One face of a toy car that drives either way up and swims. The shell floods; a sealed core inside does not. 100,000 a year.

Datum: rear axle, y forward, z outward from the seam with the opposite shell (mm).
- Core: x ±31.5, to z 16.5; at its tail end, behind y −28, a collar reaches z 20.6 and a screw boss at x 0 reaches z 23.5. A gusset slopes from that boss to z 16.5 at y −18. Its posts at (±28.3, −13) end at z 31.6 and take 2.3 mm tapping screws. Webs on their inner sides, from x ±19, rise to z 23.
- The opposite shell has screw bosses at (±22, 134), ending 8 beyond the seam on its side.
- Bearing tubes, 12.6 mm, leave sideways on the seam at y 0 and 118. Gussets round them stand 13 mm (y 0) and 10 mm (y 118) from the axis at x ±45.5, and slope down to the tubes by x ±58 and ±54.
- Gear housings flank the core out to x ±45.5, from y −17.3 to 133. They reach z 17.3 round the rear axle and 14.5 ahead of y 22. Their bosses reach x ±46.6 at y 23.6, 42.8, 62 and 97.2. Hands squeeze the flanks there.
- A round battery cap closes the tail at y −34.5 and needs a 53 mm opening. The battery cover behind it comes out the same way, and its two ears reach x ±29.2 and z ±3.5.
- Two glued trim pieces have 2.5 mm pegs at (±29, 26) and (±29, 47).
- Trapped water must pour out through a rubber plug's 8 mm hole, and air must escape afloat.
- Wheels leave |x| 67 at y 0 and 58 at y 118. The floor is at z 57 (y 0) and 45.6 (y 118).

It is a large, styled, thin cover that takes knocks, so I mould it in ABS with 1.4 mm walls and mostly 1.5 degrees of draft. The arched spine, raised panels and fenders give the look and also stiffen the skin. The highest of them stays about 45 mm from the seam, clear of the floor.

Two sunk wells let screws reach the core's posts at the rear. At the nose, two hollow posts cross the seam by 8 mm to meet the other shell's bosses, so an ordinary 8 mm screw will do.

Half-round seats in the rim close on the bearing tubes with about 0.15 mm of play. Inside the flanks, ribs stop at x 47.2, 0.6 mm from the gear housings' bosses. A squeezed flank soon lands on them, instead of caving in.

The 8 mm water hole is in a hollow of the spine, with a smaller hole for the plug's tether. Slots 1.6 mm wide in the fender vents let the air out.

CAD program (CadQuery, mm):

```python
"""Lower shell. It shares its form with the opposite shell, and has the water hole in the hollow of its spine."""

import math
import cadquery as cq

WHEELBASE = 118
REAR = dict(d=114, track=174, crown=51, dish=37.5, blocks=12, ribs=114, fins=22.8)
FRONT = dict(d=91.2, track=155, crown=40, dish=28, blocks=11, ribs=96, fins=22.2)
SOCKET_Z = 13.5
SOCKET_GAP = 0.3
WALL, DRAFT, SEAM = 1.4, 1.5, 0.3
TAIL_Y, NOSE_Y = -34.5, 152
DECK = [(30.3, TAIL_Y), (33.3, -40.5, 1.9), (39, -39.5, 3), (50.5, -20, 40), (55, -3, 40), (55, 10, 3), (42, 23)]
DECK_ROOF = [(-45, 28, 25.7), (-10, 29.3, 27.2), (28, 30.5, 28.3)]  # y, height in the middle, height at x = 50
SILL = [(53, 0), (53, 70, 20), (47, 90)]
SILL_ROOF = [(-5, 21, 16.5), (45, 21, 16.5), (95, 21, 16.5)]
WING = [(21, 4), (34, 10, 20), (44, 19, 25), (50.3, 34, 30), (51.5, 52, 8), (39, 67.5), (30, 80, 20), (23, 96), (13, 103)]
WING_ROOF = [(0, 36.5, 32.5), (26, 37.2, 33.2), (52, 37, 33), (78, 34.3, 28.8), (106, 28.8, 21)]
WINDOW = [(10, 8), (22, 9.5), (31, 15, 14), (38, 24, 18), (41, 36, 14), (41, 43, 4), (33.5, 54), (24, 66), (10, 82)]
WINDOW_Z = 24.5
FENDER = [(35, 65, 3), (51, 77, 3), (51, 121, 6), (48.5, 135, 4), (30, 143, 10), (19, 150.5, 6), (8, NOSE_Y, 10)]
FENDER_ROOF = [(60, 30.5, 27.3), (96, 27.3, 23), (120, 24.5, 18.3), (138, 19, 11.5), (156, 10.5, 4)]
FLASH = [(41.5, 72.3), (48, 78.3), (47.5, 95.5), (35, 106), (33, 121), (20.5, 137), (19.5, 124), (24, 111), (29.5, 110), (33.5, 94), (43, 84)]  # the raised zigzag on a fender
VENT, VENT_Z = [(38.5, 74.5), (40.5, 83.5), (31.5, 92.5), (27.5, 108), (24.5, 107), (27, 91.5), (31, 81)], 23
VENT_BARS = [([(29.5, 83.5), (40.6, 80.5)], 2), ([(34, 77.5), (35.5, 89.5)], 1.4)]
VENT_SLOT = [(28.9, 91), (26.3, 104)]  # open, so that air leaves the shell afloat
GILLS = [(31, 132.5), (36.5, 127), (41.5, 122), (45.5, 116.5)]
NOSE_TAB, NOSE_TAB_H = [(15, 136.5, 1.2), (22.5, 136.5, 1.2), (21.5, 144, 2), (15, 145, 2)], 2.3
NOSE_RIBS, NOSE_RIB_Y = (7, 9.8, 12.6), (124.5, 133)
SPINE = [(3, 22, 42.4), (26, 23.6, 44), (52, 23.6, 43), (75, 23, 39.8), (95, 22, 35), (114, 20, 30), (132, 17.5, 23.8), (147, 14, 16.5)]  # y, half width, height
SPINE_FULL = 2.8  # exponent of its superellipse section
WEDGE = [(23.5, TAIL_Y + 1.2), (23.5, 7)]
WEDGE_ROOF = [(-36, 29, 21), (-2, 42.8, 30), (10, 43.6, 30.8)]
RAMP = [(-33, 20), (-32.6, 33.4), (-20, 42.3), (-8, 38.8), (-8, 20)]  # y, z
PANEL = [(35, -32.6), (37, -7), (35, 6), (29, 11)]
POD_X, POD_Y, POD_Z, POD_R = 28.3, -13, 28.6, 7
POD_SEAT = 33
SPINE_LINES = [[(24, 12.5), (14, 14.5), (10, 17.5), (7, 23), (1.5, 23)], [(24, 17), (15, 19.5), (11.5, 22.5), (6, 31), (1.5, 31)],
               [(14, 85), (10.5, 88), (9, 95), (2, 101)], [(14, 91), (12, 94), (11, 101), (5, 108)]]
DECK_LINES = [[(53, 0.5), (46, 7.6), (41.3, 12.4)], [(36.8, 8.8), (41, 12.6), (45.6, 17.6)]]
BUTTON_Y = 55
HOLLOW, HOLLOW_Z = [(9.3, 49, 2), (10.5, 66, 8), (7, 81, 2)], 38.8
AXLE_BOSSES = [(0, 20, 61), (WHEELBASE, 13, 57)]  # y, radius, x of the end face
NOSE_POSTS, NOSE_SEAT = [(-22, 134), (22, 134)], 8
TAIL_HOLE_R, EAR_NOTCH = 26.5, (29.7, 5)  # half width and half height of the notches for the battery cover's ears
PLUG_Y = 57
PLUG_HOLE = 8
TETHER_Y = 72
TETHER_HOLE = 2.6
INSERT_PEGS = [(29, 26), (29, 47)]
CLEAR = 2.6
WHEEL_M = 0.8
DRIVE_Z = 20
IDLER_Z = 24
REAR_Z = 35
REAR_IDLERS = [WHEEL_M * ((REAR_Z + IDLER_Z) / 2 + k * IDLER_Z) for k in range(3)]
DRIVE_Y = REAR_IDLERS[-1] + WHEEL_M * (IDLER_Z + DRIVE_Z) / 2
IDLERS = [*REAR_IDLERS, DRIVE_Y + WHEEL_M * (IDLER_Z + DRIVE_Z) / 2]
TUBE_D = 12.4
TUBE_DRAFT = 0.6
TUBES = [(y, wheel["track"] / 2 - SOCKET_Z - SOCKET_GAP) for y, wheel in ((0, REAR), (WHEELBASE, FRONT))]  # y, x of the end; they carry the bushes into the wheels' dishes


def both(half):
    return [*half, *[(-p[0], *p[1:]) for p in reversed(half)]]


def handed(points, side):
    return [(side * p[0], *p[1:]) for p in points]


def box(x0, x1, y0, y1, *radius):
    return [(x0, y0, *radius), (x1, y0, *radius), (x1, y1, *radius), (x0, y1, *radius)]


def slope(degrees):
    return math.tan(math.radians(degrees))


def together(parts):
    """The solids of several parts on one workplane."""
    return cq.Workplane().newObject([solid for part in parts for solid in part.solids().vals()])


def placed(part, location):
    return cq.Workplane(obj=part.val().moved(location))


def outline(points, inset=0.0, z=0.0):
    """A closed wire through corners at height z, moved in by inset."""
    if sum(a[0] * b[1] - a[1] * b[0] for a, b in zip(points, [*points[1:], points[0]])) < 0:
        points = points[::-1]
    spots, corners = [cq.Vector(p[0], p[1], z) for p in points], []
    for k, spot in enumerate(spots):
        a, b = (spot - spots[k - 1]).normalized(), (spots[(k + 1) % len(spots)] - spot).normalized()
        turn = math.atan2(a.cross(b).z, a.dot(b))
        corner = spot + cq.Vector(0, 0, 1).cross(a + b) * (inset / (1 + math.cos(turn)))
        if len(points[k]) < 3:
            corners.append([corner])
            continue
        r = max(points[k][2] - inset * math.copysign(1, turn), 0.2)
        reach = r * math.tan(abs(turn) / 2)
        corners.append([corner - a * reach, corner + (b - a).normalized() * (r * (1 / math.cos(turn / 2) - 1)), corner + b * reach])
    edges = []
    for before, corner in zip([corners[-1], *corners], corners):
        edges.append(cq.Edge.makeLine(before[-1], corner[0]))
        if len(corner) == 3:
            edges.append(cq.Edge.makeThreePointArc(*corner))
    return cq.Wire.assembleEdges(edges)


def prism(points, z0, z1, draft=0.0, inset=0.0):
    """The outline at z0, narrowing by the draft toward z1."""
    if not draft:
        return cq.Workplane(obj=cq.Solid.extrudeLinear(outline(points, inset, z0), [], cq.Vector(0, 0, z1 - z0)))
    return cq.Workplane(obj=cq.Solid.makeLoft([outline(points, inset, z0), outline(points, inset + abs(z1 - z0) * slope(draft), z1)], True))


def turned(profile):
    """A profile of (r, z) corners, revolved about z."""
    return cq.Workplane("XZ").polyline(profile).close().revolve(360, (0, 0, 0), (0, 1, 0))


def peg(d, z0, z1, draft=0.6, at=(0, 0), lead=0.0):
    """A round boss or core pin of diameter d at z0, narrowing toward z1; lead is a chamfer that flares at z0."""
    way, r = math.copysign(1, z1 - z0), d / 2
    mouth = [(r + lead, z0), (r - lead * slope(draft), z0 + way * lead)] if lead else [(r, z0)]
    return turned([(0, z0), *mouth, (r - abs(z1 - z0) * slope(draft), z1), (0, z1)]).translate((*at, 0))


def sideways(shape, side):
    """From a gear housing's frame (x along the car, z outward) into the body's."""
    return placed(shape, SIDE[side])


def stroke(points, width):
    """The outline of a line of that width through points."""
    spots, left, right = [cq.Vector(*p) for p in points], [], []
    for k, spot in enumerate(spots):
        ways = [(b - a).normalized() for a, b in zip(spots, spots[1:])][max(k - 1, 0):k + 1]
        across = cq.Vector(0, 0, 1).cross(ways[0] + ways[-1]) * (width / 2 / (1 + ways[0].dot(ways[-1])))
        left.append((spot + across).toTuple()[:2])
        right.append((spot - across).toTuple()[:2])
    return left + right[::-1]


SIDE = {1: cq.Location(cq.Plane.named("YZ")), -1: cq.Location((0, 0, 0), (0, 1, 0), 180) * cq.Location(cq.Plane.named("YZ"))}
TAIL = cq.Location(cq.Plane.named("XZ"))  # x across, y up, z rearward


def roof(rows, inset=0.0, ruled=False):
    """All that lies under a crowned surface."""
    wires = []
    for y, middle, edge in rows:
        top, low = middle - inset, middle - inset - (middle - edge) * 1.44
        arch = cq.Edge.makeThreePointArc(cq.Vector(-60, y, low), cq.Vector(0, y, top), cq.Vector(60, y, low))
        corners = [cq.Vector(*p) for p in ((60, y, low), (60, y, -9), (-60, y, -9), (-60, y, low))]
        wires.append(cq.Wire.assembleEdges([arch, *[cq.Edge.makeLine(a, b) for a, b in zip(corners, corners[1:])]]))
    return cq.Workplane(obj=cq.Solid.makeLoft(wires, ruled))


def roofed(half, rows, inset, edge=0.0, base=-2.0, draft=DRAFT, ruled=False):
    """A drafted outline under its roof, with the top edge rounded."""
    body = prism(both(half), base, 46, draft, inset - 2 * slope(draft) * (base < 0)).intersect(roof(rows, inset * 1.04, ruled))
    if edge and not inset:
        body = body.edges().filter(lambda e: e.BoundingBox().zmin > base + 1).fillet(edge)
    return body


def spine(inset):
    wires = []
    for k, (y, half, high) in enumerate(SPINE):
        y += max(inset, 0) * ((k == 0) - (k == len(SPINE) - 1))
        turns = [math.radians(a) for a in (0, 6, 18, 34, 52, 70, 83)]
        flank = [((half - inset) * math.cos(t) ** (2 / SPINE_FULL), (high - inset * 1.04 - 8) * math.sin(t) ** (2 / SPINE_FULL) + 8) for t in turns]
        points = [cq.Vector(x, y, z) for x, z in [*flank, (0, high - inset * 1.04), *handed(flank, -1)[::-1]]]
        arch = cq.Edge.makeSpline(points, parameters=list(range(len(points))))
        wires.append(cq.Wire.assembleEdges([arch, cq.Edge.makeLine(points[-1], points[0])]))
    return cq.Workplane(obj=cq.Solid.makeLoft(wires))


def engraved_spine():
    """The spine with its panel lines, its centre rib and the short ribs on its nose."""
    lines = [prism(handed(stroke(line, 0.6), side), 27 if line[0][1] < BUTTON_Y else 20, 50).cut(spine(0.35)) for line in SPINE_LINES for side in (1, -1)]
    ribs = [prism(box(-1, 1, y0, y1), 15, 50, 0.6).intersect(spine(-0.9)) for y0, y1 in ((5, 48), (83, 143))]
    ribs += [prism(box(side * x - 0.6, side * x + 0.6, *NOSE_RIB_Y), 15, 30, 0.6).intersect(spine(-0.5)) for x in NOSE_RIBS for side in (1, -1)]
    return spine(0).cut(together(lines)).union(together(ribs))


def pod(inset):
    r = POD_R - inset
    profile = [(0, -23.5 + inset), (4.2 - inset * 0.6, -23.5 + inset), (r, -19.5 + inset * 0.6), (r, 1), (r + 0.5, 1.5), (r + 0.5, 3.5 - inset * 0.6), (4.5 - inset * 0.6, 6 - inset), (0, 6 - inset)]
    barrel = (
        turned(profile)
        .rotate((0, 0, 0), (0, 0, 1), 90)
        .rotate((0, 0, 0), (1, 0, 0), -90)
        .intersect(prism(box(-9, 9, -30, 10), 0, 9))
    )
    if not inset:  # notches in the collar
        cores = [placed(peg(2 * r - 0.3, -3.6, 0, 0), TAIL), placed(peg(2 * r - 0.3, -3.6, -6, 50), TAIL)]
        barrel = barrel.cut(together([prism(box(x - 0.6, x + 0.6, 2, 7), 9, 3, 1).cut(cores[0]).cut(cores[1]) for x in (-3.6, 0, 3.6)]))
    return barrel.union(prism(both(profile[1:-1]), 0, -2.6 - inset, -1)).translate((0, 0, POD_Z))


def ramp(inset):
    return (
        sideways(prism(RAMP, -9, 9, inset=inset), 1)
        .intersect(prism(both([(5, -34), (7.3, -20), (8.3, -7)]), 26, 46, 4, inset))
        .cut(prism(both([(0.3, -18.5), (9, -5)]), 47, 30, 3, -inset - 0.4))  # swallow tail
    )


def skin(inset):
    """The outside of a shell with its trim and engraving; with an inset, the room in it."""
    pockets = [prism(handed(plan, side), 45, z - inset, 2, -inset - 0.6) for plan, z in ((WINDOW, WINDOW_Z), (VENT, VENT_Z)) for side in (1, -1)]
    pods = [pod(inset).translate((side * POD_X, 0, 0)) for side in (1, -1)]
    drums = [sideways(peg(2 * (r - inset), 43, end + 2, 0, (y, 0)), side).intersect(prism(box(-end, end, -30, 140), -1, 30, DRAFT, inset - slope(DRAFT)))
             for y, r, end in AXLE_BOSSES for side in (1, -1)]
    wedge = roofed(WEDGE, WEDGE_ROOF, inset, base=24, ruled=True).intersect(prism(both([(20, -60), (23.2, 30)]), 25, 46, 18, inset * 1.05))
    return (
        roofed(DECK, DECK_ROOF, inset, edge=0.7)
        .union(together([roofed(SILL, SILL_ROOF, inset, edge=1.4), roofed(WING, WING_ROOF, inset, edge=0.9, base=8, draft=2.5),
                         roofed(FENDER, FENDER_ROOF, inset, edge=1), *drums, *([] if inset else deck_trim())]))
        .cut(together(pockets + ([] if inset else engraving())))
        .union(together([spine(inset) if inset else engraved_spine(), wedge, ramp(inset), *pods]))
        .cut(prism(both(HOLLOW), 47, HOLLOW_Z - inset, 20, -inset - 2))
    )


def deck_trim():
    """The raised panel on the rear deck; beside each pod a half disc, a block and a row of rivets; the zigzag on each fender, and the tab ahead of it."""
    parts = [prism(both(PANEL), 26, 40, 3).intersect(roof(DECK_ROOF, -1))]
    for side in (1, -1):
        parts += [prism(handed(FLASH, side), 14, 32, 1.5, -0.3).intersect(roof(FENDER_ROOF, -0.9)),
                  peg(13.4, 26, 45, 2, (side * 38, POD_Y)).intersect(roof(DECK_ROOF, -0.6)),
                  prism(handed([(36.6, -30.3, 1), (39.9, -29.6, 1), (41.5, -21.5, 1), (37.2, -21.5, 1)], side), 26.2, 29.4, 8),
                  prism(handed(NOSE_TAB, side), 12.5, 24, 4, -0.4).intersect(roof(FENDER_ROOF, -NOSE_TAB_H)),
                  *[peg(2.6, 27.5, 31.8, 6, (side * (POD_X + 6.6), y)) for y in (-16, -11.5, -7, -2.5)]]
    return parts


def engraving():
    """Panel lines on the rear deck and gills on the fenders."""
    lines = [prism(handed(stroke(line, 0.6), side), 20, 31).cut(roof(DECK_ROOF, 0.35)) for line in DECK_LINES for side in (1, -1)]
    return lines + [prism(handed([(x - 2, y - 1.5), (x + 1, y - 2), (x + 1.5, y + 3.5)], side), 10, 30).cut(roof(FENDER_ROOF, 0.5)) for x, y in GILLS for side in (1, -1)]


def rib_barrel():
    """The round end of the centre rib, with a dimple in it."""
    return (
        prism(box(-1.7, 1.7, -3.6, 7.6, 1.6), 41.8, 44.4, 2)
        .faces(">Z").edges().fillet(0.9)
        .cut(peg(1.2, 44.4, 43.7, 15, (0, -1.8)))
    )


def vent_slots():
    """Through the floors of the vents."""
    return [prism(handed(stroke(VENT_SLOT, 1.6), side), VENT_Z - 2.5, VENT_Z + 0.05) for side in (1, -1)]


def half_body():
    """What the two shells share: the skin, hollowed, with the pod screws' wells and the notches in its rim."""
    wells = [(side * POD_X, POD_Y) for side in (1, -1)]
    bars = [prism(handed(stroke(bar, 1.4), side), VENT_Z - 0.5, VENT_Z + high, 3) for bar, high in VENT_BARS for side in (1, -1)]
    slots = [prism(box(x - 1.9, x + 1.9, -17, -1, 1.2), 40, POD_Z + POD_R - 0.6) for x, _ in wells]
    return (
        skin(0)
        .cut(together([skin(WALL)]))
        .union(together([*bars, *flank_ribs(), rib_barrel(), *[peg(7, POD_SEAT + 1.4, POD_SEAT - WALL, 2, at) for at in wells]]))
        .cut(together([*slots, *[peg(4.7, POD_SEAT, 40, -1, at).union(peg(CLEAR, 28, 39, 0, at)) for at in wells], *vent_slots(),
                       *[peg(2.6, WINDOW_Z - 3, WINDOW_Z + 1, 0, at) for side in (1, -1) for at in handed(INSERT_PEGS, side)],
                       *rim_notches(), below_rim()]))
    )


def flank_ribs():
    """Under a squeeze they land on the idler bosses of the gear lids"""
    rooms = [roofed(SILL, SILL_ROOF, WALL / 2), roofed(WING, WING_ROOF, WALL / 2, base=8, draft=2.5), roofed(FENDER, FENDER_ROOF, WALL / 2)]
    ribs = []
    for y, inside in zip(IDLERS, (rooms[:1], rooms[:2], rooms[:1], rooms[2:])):
        for side in (1, -1):
            blade = prism(handed(box(47.2, 54, y - 0.5, y + 0.5), side), 0, 36, -0.55)
            ribs += [blade.intersect(room) for room in inside]
    return ribs


def below_rim():
    """All that lies under the rim, and the reveal that marks the seam."""
    plans = [both(DECK), both(SILL), both(FENDER), *[box(-end, end, y - r, y + r) for y, r, end in AXLE_BOSSES]]
    return prism(box(-70, 70, -50, 160), -5, SEAM).cut(together([prism(plan, 0, 1, inset=SEAM + 0.1) for plan in plans]))


def tube_seat(boss, tube):
    """The diameter of the shell's seat for a bearing tube."""
    return TUBE_D + 2 * (tube[1] - boss[2] + WALL) * slope(TUBE_DRAFT) + 0.15


def rim_notches():
    """The battery opening in the tail, and the seats for the four bearing tubes."""
    wide, high = EAR_NOTCH
    opening = peg(2 * TAIL_HOLE_R, -TAIL_Y - 3.2, -TAIL_Y + 1, 0).union(prism(box(-wide, wide, -high, high, 2), -TAIL_Y - 3.2, -TAIL_Y + 1))
    return [placed(opening, TAIL), *[sideways(peg(tube_seat(boss, tube), boss[2] - 4, boss[2] + 1, 0, (boss[0], 0)), side) for boss, tube in zip(AXLE_BOSSES, TUBES) for side in (1, -1)]]


result = (
    half_body()
    .union(together([peg(7.2, -NOSE_SEAT, 30, -0.6, at).intersect(roof(FENDER_ROOF, 1).union(peg(9, -20, 0, 0, at))) for at in NOSE_POSTS]))
    .cut(together([peg(4.8, WALL - NOSE_SEAT, 35, -0.6, at).union(peg(CLEAR, -20, 0, 0, at)) for at in NOSE_POSTS]))
    .cut(together([peg(d, HOLLOW_Z, HOLLOW_Z - 2, 0, (0, y), 0.3) for d, y in ((PLUG_HOLE, PLUG_Y), (TETHER_HOLE, TETHER_Y))]))
)
```
